A drone's arm is locked by a steel lever that lies beside the arm tube when shut; this part keeps it shut until a thumb lets it go, and holds the switch that proves it. Measured from the axis of the 55 mm carbon tube, the lever is a channel open toward the tube, 19 mm wide inside with 3 mm cheeks, and each cheek has a window 14 mm long whose near edge is 48 mm out; a magnet on the channel's centre line ends 63 mm out, and a 6 x 36 mm Hall switch must stop 1.5 mm short of it; its inner end and its lead enter the tube through a 6.2 mm hole. The lever's own mechanism carries the locking force, so the catch only resists knocks and vibration, wet and dirty, and should yield to about 5 N; 8,000 are needed a year.

One piece has to be a spring, a hook and a switch holder, so I mould it in unfilled PA6, which bends often without cracking.

A collar 12 mm long with a 3 mm wall is bonded round the tube. From it a finger 2.5 mm thick runs past the outside of one cheek with 0.5 mm to spare. Its hook stands 48.5 mm out and reaches 2 mm into the window, and its tip runs on to 80 mm as a thumb tab. With 5 N at the tab, the root bears 5 x 52 / 12.5 mm³ = 21 MPa. That is without the notch: if the finger met the collar in a sharp corner on the side facing the lever, which every opening stretches, the stress there could more than double and start a crack. So this corner has a radius of 1.25 mm, half the finger's thickness, which holds the rise to about a fifth: 25 MPa. The hook's outer flank slopes, so the closing lever pushes it aside.

An 11 mm wide post goes between the cheeks and ends 61 mm out. Its bore tapers from 6.7 to 6.1 mm, so that its core draws out and the switch is centred at the inner end. The bore has no stop: the switch is glued in with its tip 0.5 mm proud of the post, which sets the gap to the magnet. The mould parts across the collar's middle; only the bore needs a side core.

The model, in CadQuery:

```python
"""Latch catch."""

import math
import cadquery as cq

DRAFT = 1
TUBE_D = 55
LEVER_T = 3
LEVER_HALF = 9.5
CATCH_HALF = 6
CATCH_WALL = 3
CATCH_T = 2.5
CATCH_HOOK = -48.5
CATCH_BITE = 2
CATCH_END = -80
HALL_D = 6
HALL_TIP = -61.5


def tan(angle):
    return math.tan(math.radians(angle))


def figure(points):
    """An outline in XY through corners (x, y); (x, y, r) rounds one."""
    ends = []
    for before, corner, after in zip(points[-1:] + points[:-1], points, points[1:] + points[:1]):
        p, r = cq.Vector(*corner[:2]), corner[2] if len(corner) > 2 else 0
        if not r:
            ends.append((p,))
            continue
        a, b = (cq.Vector(*before[:2]) - p).normalized(), (cq.Vector(*after[:2]) - p).normalized()
        half = a.getAngle(b) / 2
        run = r / math.tan(half)
        ends.append((p + a * run, p + (a + b).normalized() * (r / math.sin(half) - r), p + b * run))
    edges = []
    for this, following in zip(ends, ends[1:] + ends[:1]):
        if len(this) > 1:
            edges.append(cq.Edge.makeThreePointArc(*this))
        edges.append(cq.Edge.makeLine(this[-1], following[0]))
    return cq.Wire.assembleEdges(edges)


def inset(points, d):
    """The same outline, moved inward by d."""
    turn = math.copysign(1, sum(a[0] * b[1] - b[0] * a[1] for a, b in zip(points, points[1:] + points[:1])))
    out = []
    for before, corner, after in zip(points[-1:] + points[:-1], points, points[1:] + points[:1]):
        p = cq.Vector(*corner[:2])
        a, b = (p - cq.Vector(*before[:2])).normalized(), (cq.Vector(*after[:2]) - p).normalized()
        q = p + cq.Vector(-a.y - b.y, a.x + b.x) * (turn * d / (1 + a.dot(b)))
        out.append((q.x, q.y, *(max(r - math.copysign(1, turn * a.cross(b).z) * d, 0.4) for r in corner[2:])))
    return out


def oblong(x0, x1, y0, y1, *r):
    return [(x0, y0, *r), (x1, y0, *r), (x1, y1, *r), (x0, y1, *r)]


def forged(points, half, angle):
    """The outline on the parting plane, drafted both ways."""
    wires = [
        figure(inset(points, abs(z) * tan(angle))).moved(cq.Location((0, 0, z)))
        for z in (-half, 0, half)
    ]
    return cq.Workplane(obj=cq.Solid.makeLoft(wires, True))


def post(r, half, angle):
    """Upright round of radius r on the parting plane, drawn in by the angle both ways."""
    end = r - half * tan(angle)
    return (
        cq.Workplane("XZ")
        .polyline([(0, -half), (end, -half), (r, 0), (end, half), (0, half)])
        .close()
        .revolve(360, (0, 0), (0, 1))
    )


CATCH_FINGER, CATCH_R = LEVER_HALF + LEVER_T + 0.5, TUBE_D / 2 + CATCH_WALL
CATCH_BORE = cq.Solid.makeCone(
    (HALL_D + 0.7) / 2,
    (HALL_D + 0.1) / 2,
    (0.4 - TUBE_D / 2) - (HALL_TIP + 0.5),
    cq.Vector(HALL_TIP + 0.5, 0, 0),
    cq.Vector(1, 0, 0),
)


def make_latch_catch():
    """A collar on the arm, z along it. Its finger hooks into the shut lever until a thumb bends it aside; its post holds the Hall switch under the lever's magnet."""
    y, back, root, bore = CATCH_FINGER, CATCH_FINGER + CATCH_T, 2 - TUBE_D / 2, TUBE_D / 2 + 0.05
    barb = LEVER_HALF + LEVER_T - CATCH_BITE
    # Opening stretches the inner corner at the finger's root, so a radius there runs out into the collar.
    finger = [
        (root - 3.3, y - 3.5),
        (root - 2.3, y, CATCH_T / 2),
        (CATCH_HOOK, y),
        (CATCH_HOOK, barb),
        (CATCH_HOOK - 1, barb),
        (CATCH_HOOK - 6, y),
        (CATCH_END, y, 1),
        (CATCH_END, back, 1),
        (root + 2, back),
    ]
    return (
        post(CATCH_R, CATCH_HALF, DRAFT)
        .union(forged(finger, CATCH_HALF, DRAFT))
        .union(forged(oblong(HALL_TIP + 0.5, root, -5.5, 5.5, 1), CATCH_HALF - 0.5, DRAFT))
        .cut(post(bore, CATCH_HALF, -0.6))
        .cut(cq.Workplane(obj=CATCH_BORE))
    )


result = make_latch_catch()
```
